Inside a small electric gripper, a motor sits too far from the worm that it drives. Design the wheel that bridges the two.

It turns on a fixed steel pin, 3 mm across, which stands 4.7 mm out of the pocket's floor. Take that floor as datum; the cover's inner stop lies 5.05 mm above it. Both neighbours are steel spur wheels, module 0.4 and 20°:

- the motor's, 14 teeth shifted by +0.25, at 11.1 mm centres, from 0.5 to 4.5 mm up;
- the worm's, 22 teeth, at 12.6 mm centres, from 1.4 to 4.4 mm up. It moves 0.55 mm towards the floor at full grip and must stay in full mesh.

Peak motor torque is 39 mNm, for a fraction of a second at near standstill. The motor runs at about 13,000 rpm, and this wheel at about 4,500 rpm. Air reaches 60 °C, and the pocket is greased once, at assembly. Quiet running matters.

Both centre distances are met by 41 teeth of module 0.4. The wheel only passes motion on, so its tooth count does not change the ratio between motor and worm.

Acetal runs quietly between two steel wheels and slides on a steel pin without a separate bearing. The load allows it: 39 mNm at 2.8 mm radius is 14 N. Over the 3 mm width of the worm's spur wheel that gives roughly 30 MPa at the tooth root, for a moment at a time. I would still test it at 60 °C.

The teeth are 4 mm wide, from 0.5 to 4.5 mm above the floor, so the worm's wheel stays fully in mesh as it moves. A 6 mm hub stands out 0.4 mm on each side. Only these hubs can rub on floor or cover, with 0.25 mm of end play in all. The bore is 3.05 mm. The blank is turned, then hobbed.

The part in CadQuery (millimetres):

```python
"""Idler. z = 0 is the lower face of its teeth, 0.5 above the pocket's floor."""

from math import acos, cos, pi, radians, sin, tan
import cadquery as cq

PRESSURE_ANGLE = 20
BACKLASH = 0.04
SPUR_M = 0.4
IDLER_TEETH = 41
GEAR_W = 4
IDLER_BORE = 3.05
IDLER_HUB_D = 6
IDLER_HUB = 0.4


def polar(radius, turn):
    return radius * cos(turn), radius * sin(turn)


def half_tooth(module, teeth, shift, radius):
    """Half the angle that an involute tooth takes up at that radius."""
    r, angle = module * teeth / 2, radians(PRESSURE_ANGLE)
    roll = acos(min(r * cos(angle) / radius, 1))
    return (pi / 2 + 2 * shift * tan(angle)) / teeth - BACKLASH / 2 / r + tan(angle) - angle - tan(roll) + roll


def flank(module, teeth, shift, foot, tip):
    """Radius and half angle at five places up a tooth's involute, which begins on the base circle at the lowest."""
    start = max(module * teeth / 2 * cos(radians(PRESSURE_ANGLE)), foot)
    return [(q, half_tooth(module, teeth, shift, q)) for q in (start + (tip - start) * f for f in (0, 0.1, 0.35, 0.65, 1))]


def tip_d(module, teeth, shift=0.0):
    return module * (teeth + 2 + 2 * shift)


def gear_outline(module, teeth, shift=0.0):
    """An involute wheel across its axis, with a tooth on +x."""
    root, step = module * (teeth / 2 - 1.25 + shift), 2 * pi / teeth
    foot = root + 0.3 * module  # the gaps are rounded below it
    places = flank(module, teeth, shift, foot, tip_d(module, teeth, shift) / 2)
    (start, low), (tip, high) = places[0], places[-1]
    outline = cq.Workplane("XY").moveTo(*polar(foot, -low))
    for k in range(teeth):
        turn = k * step
        if foot < start:
            outline = outline.lineTo(*polar(start, turn - low))
        outline = (
            outline.spline([polar(q, turn - half) for q, half in places[1:]], includeCurrent=True)
            .threePointArc(polar(tip, turn), polar(tip, turn + high))
            .spline([polar(q, turn + half) for q, half in places[-2::-1]], includeCurrent=True)
        )
        if foot < start:
            outline = outline.lineTo(*polar(foot, turn + low))
        outline = outline.threePointArc(polar(root, turn + step / 2), polar(foot, turn + step - low))
    return outline.close()


hub = cq.Workplane("XY", origin=(0, 0, -IDLER_HUB)).circle(IDLER_HUB_D / 2).extrude(GEAR_W + 2 * IDLER_HUB)

result = (
    gear_outline(SPUR_M, IDLER_TEETH)
    .extrude(GEAR_W)
    .union(hub)
    .faces(">Z")
    .workplane(origin=(0, 0, 0))
    .hole(IDLER_BORE)
)
```
